- This piece closes the underside of a drone's hollow front arm and is also its landing leg.
- Datum: motor axis at x = y = 0; arm's underside z = 0; body toward −x, nose toward +y.
- The ground is at z −31.
- Arm: 9.6 mm wide, open below, joint at z 1.2. Inward of x −72 it comes down to z 0 and only a channel for the leads is open: 4.1 mm wide at x −72, y −0.9, and 2.7 from x −75, y −1.4 by way of x −78.3, y −1.5 to x −80.6, y −2.8. There it runs into the hinge's eye, which is 8.6 mm across and sits on the body. The arm's motor cup is 19.2 mm outside and 16.8 inside, with a floor at z 6.8. Motor screw heads hang to z 5.5 within 6.6 mm of the axis.
- Screws: two 1.7 mm tapping, 3.2 mm heads, into bosses at x −16 and −56, faces at z 2.7.
- Three 1.1 mm leads run from the cup to a hinge at x −82.9, y −6.1, and must stay covered.
- When the arm is folded, a corner of the body comes to x −39.9, y −4.3, its top at z −0.6. The arm must stop there.
- Landing: 5 N on the tip, from below or sideways.
- Outdoors, on paving; 100,000 a year.

A sideways knock of 5 N at the tip puts 5 × 31 = 155 N mm into the top of the leg. Two small screws alone should not take that. So a ring stands up into the motor cup to z 6.2, with about 0.1 mm of play, and passes the moment to the cup wall. It is open toward the arm for the leads.

Plate, ring and leg are one ABS moulding. The leg tapers from 8.2 × 8.6 mm to 5.2 × 5.6 mm with bevelled corners, so it draws out downward. It is cored from above to 1.3 mm walls, which avoids sink marks, and the tip keeps 1.8 mm against wear.

The plate is 1.2 mm thick. Near the body it narrows to a tongue that only closes the lead channel. The screw heads sit in 3.8 mm wells. A lug, 6 × 2.6 mm and 2.2 mm deep, meets the body's corner and stops the folded arm.

CAD program (FreeCAD, mm):

```python
"""Front right leg cover.

It is drawn as the left one, whose nose is toward -y, and mirrored at the end into the brief's datum.
HUMP, POD, FRONT_MOTOR and FRONT_HINGE are in the drone's own frame: x to its left, y to its tail, z up from the ground.
"""

import math
import FreeCAD as App
import Part
from FreeCAD import Vector

WALL = 1.2
RIB = 1.0
DRAFT = 1.0  # degrees
FINE_DRAFT = 0.6
CLEAR = 1.9
WELL = 3.8
HUMP = [(16, 19.2, 43.1), (35.5, 18.8, 42.4), (53, 15.9, 39.2)]  # the body's hump: z, half width, y of its tail end; the draft of POD starts at the first z
POD = [(14, 5.3), (28.6, 21.6), (26.2, 36), (14, 44.6)]  # housing of a rear hinge
FRONT_MOTOR, FRONT_HEADING = (87, -69, 31), -31.5
ARM_W = 9.6
CUP_R = 9.6
FRONT_ROOT = [(-74.5, -ARM_W / 2), (-74.5, -2.4), (-75.7, -1.2), (-82.9, -1.2), (-84.5, 2.4), (-83, ARM_W / 2)]  # inner end of the beam
FRONT_WAY = [(-5, 0, 7.2), (-60, 0, 7.2), (-70, 0.5, 5), (-75, 1.4, 2.7), (-78.3, 1.5, 2.7), (-80.6, 2.8, 2.7)]  # x, y and width of the room inside, on to the hinge
FRONT_FOOT = -72
LUG_SIZE, SPIGOT_TOP = (6, 2.6, 2.2), 6.2  # the folded front arm's stop, and the leg's hold in the motor cup
FRONT_COVER_SCREWS = (-16, -56)
COVER_SEAT = (1.5, 2.7)  # z of the faces under a cover screw's head and against the boss
LEG = [(0, 4.5, 8.2, 8.6, 2.2), (-FRONT_MOTOR[2], 4.4, 5.2, 5.6, 1.4)]  # z, x of the middle, length, width, bevel
FRONT_HINGE, FRONT_FOLD = (19.5, -20.5, 31), 112  # middle of the eye's underside
REAR_EYE_R = 4.2


def lean(height, degrees):
    return abs(height) * math.tan(math.radians(degrees))


def both(half):
    """The whole outline, anticlockwise, from its half at +x."""
    return [*half, *[(-x, y) for x, y in reversed(half)]]


def rect(x0, x1, y0, y1):
    return [(x0, y0), (x1, y0), (x1, y1), (x0, y1)]


def around(x, y, width, length):
    return rect(x - width / 2, x + width / 2, y - length / 2, y + length / 2)


def bevelled(x, y, width, length, bevel):
    half = [(width / 2 - bevel, -length / 2), (width / 2, bevel - length / 2), (width / 2, length / 2 - bevel), (width / 2 - bevel, length / 2)]
    return [(x + a, y + b) for a, b in both(half)]


def inset(points, by):
    """An outline with all its edges moved inward."""
    turn = math.copysign(1, sum(a[0] * b[1] - a[1] * b[0] for a, b in zip(points, points[1:] + points[:1])))
    moved = []
    for before, here, after in zip(points[-1:] + points[:-1], points, points[1:] + points[:1]):
        m, n = ((Vector(*b) - Vector(*a)).normalize().cross(Vector(0, 0, -turn)) for a, b in ((before, here), (here, after)))
        corner = Vector(*here) + (m + n) * (by / (1 + m.dot(n)))
        moved.append((corner.x, corner.y))
    return moved


def outline(height, points, corner):
    """A closed wire through the points, with its corners rounded."""
    places = [Vector(x, y, height) for x, y in points]
    if not corner:
        return Part.makePolygon(places + places[:1])
    arcs = []
    for before, here, after in zip(places[-1:] + places[:-1], places, places[1:] + places[:1]):
        a, b = (before - here).normalize(), (after - here).normalize()
        half = a.getAngle(b) / 2
        reach = corner / math.tan(half)
        middle = here + (a + b).normalize() * (corner / math.sin(half) - corner)
        arcs.append(Part.Arc(here + a * reach, middle, here + b * reach))
    edges = []
    for arc, following in zip(arcs, arcs[1:] + arcs[:1]):
        edges += [arc.toShape(), Part.makeLine(arc.EndPoint, following.StartPoint)]
    return Part.Wire(edges)


def stack(layers):
    """A solid through outlines (height, points, corner radius), straight from one to the next."""
    return Part.makeLoft([outline(*layer) for layer in layers], True, True)


def prism(points, start, end, draft, corner=0):
    """The outline at start, drawn to end; a positive draft narrows it on the way."""
    by = lean(end - start, draft)
    return stack([(start, points, corner), (end, inset(points, by), corner and max(corner - by, 0.2))])


def peg(at, start, end, d, draft=0):
    """A round boss or hole of diameter d at start; a positive draft narrows it toward end."""
    base, way = Vector(*at, start), Vector(0, 0, end - start)
    if not draft:
        return Part.makeCylinder(d / 2, abs(end - start), base, way)
    return Part.makeCone(d / 2, d / 2 - lean(end - start, draft), abs(end - start), base, way)


FRONT_ARM = App.Placement(Vector(*FRONT_MOTOR), App.Rotation(Vector(0, 0, 1), FRONT_HEADING))
FRONT_PIVOT = App.Placement(Vector(*FRONT_HINGE), App.Rotation())
FRONT_BORE = tuple(FRONT_ARM.inverse().multVec(Vector(*FRONT_HINGE)))[:2]


def swung(pivot, angle):
    return pivot * App.Placement(Vector(0, 0, 0), App.Rotation(Vector(0, 0, 1), angle)) * pivot.inverse()


def beam(root, start, end, draft):
    """Plan of an arm with its motor cup."""
    arm = prism([(0, ARM_W / 2), *reversed(root), (0, -ARM_W / 2)], start, end, draft)
    return arm.fuse(peg((0, 0), start, end, 2 * CUP_R, draft)).removeSplitter()


def channel(way, bore):
    """Outline of the room in an arm, which narrows to a channel and ends in the hinge's bore."""
    way = [*way, (*bore, way[-1][2] - 0.1)]
    places = [Vector(x, y, 0) for x, y, width in way]
    normals = [(b - a).normalize().cross(Vector(0, 0, 1)) for a, b in zip(places, places[1:])]
    mitres = [(m + n) * (width / 2 / (1 + m.dot(n))) for m, n, (x, y, width) in zip(normals[:1] + normals, normals + normals[-1:], way)]
    return [tuple(p + out)[:2] for p, out in zip(places, mitres)] + [tuple(p - out)[:2] for p, out in zip(places[::-1], mitres[::-1])]


def inboard(x):
    """All that lies between a place on an arm and the body."""
    return Part.makeBox(x + 95, 40, 29, Vector(-95, -20, -9))


def cover_fittings(plate, screws):
    """Gives a cover its screw wells."""
    cover = plate
    for x in screws:
        cover = cover.fuse(peg((x, 0), 0.5, COVER_SEAT[1], WELL + 2 * RIB))
        cover = cover.cut(peg((x, 0), -1, COVER_SEAT[0], WELL)).cut(peg((x, 0), 0, 5, CLEAR))
    return cover.removeSplitter()


def tongue(way, bore, foot, low):
    """The strip of a cover that closes the leads' channel as far as the eye."""
    strip = prism(inset(channel(way, bore), 0.15), low + WALL, low, DRAFT).common(inboard(foot + 0.2))
    return strip.cut(peg(bore, -1, 9, 2 * REAR_EYE_R + 1))


def spigot(top, radius):
    """The ring that holds a cover in its motor cup, open toward the arm for the leads."""
    ring = peg((0, 0), WALL - 0.1, top, 2 * radius, DRAFT).cut(peg((0, 0), 1, top + 1, 2 * (radius - RIB - 0.1), -FINE_DRAFT))
    return ring.cut(prism(rect(-12, 0, -3.4, 3.4), 0, top + 1, -DRAFT))


def folded_stop():
    """The lug under a front arm that meets the rear hinge's housing."""
    length, width, tall = LUG_SIZE
    corner = Vector(*POD[1], FRONT_MOTOR[2]) - Vector(lean(FRONT_MOTOR[2] - tall - HUMP[0][0], DRAFT), 0, 0)
    x, y, _ = (swung(FRONT_PIVOT, FRONT_FOLD) * FRONT_ARM).inverse().multVec(corner)
    return prism(around(x, y - width / 2 - 0.05, length, width), 0.3, -tall, DRAFT, 0.5)


def leg(depth=0.0):
    (top, *upper), (tip, *lower) = LEG
    return stack([(z, inset(bevelled(x, 0, length, width, bevel), depth), 0.8 - depth / 3) for z, (x, length, width, bevel) in ((top + (2 if depth else 0.5), upper), (tip + 1.5 * depth, lower))])


def make_front_cover_left():
    plate = beam(FRONT_ROOT, WALL, 0, 3)
    plate = plate.cut(inboard(FRONT_FOOT + 0.1))
    plate = plate.fuse(tongue(FRONT_WAY, FRONT_BORE, FRONT_FOOT, 0))
    plate = plate.fuse(leg()).removeSplitter()
    plate = plate.cut(leg(WALL).common(peg((0, 0), 2, -40, 2 * (CUP_R - WALL - RIB - 0.2), FINE_DRAFT)))
    plate = plate.fuse(spigot(SPIGOT_TOP, CUP_R - WALL - 0.12)).fuse(folded_stop()).removeSplitter()
    return cover_fittings(plate, FRONT_COVER_SCREWS)


part = make_front_cover_left()

result = part.mirror(Vector(0, 0, 0), Vector(0, 1, 0))
Part.show(result)
```
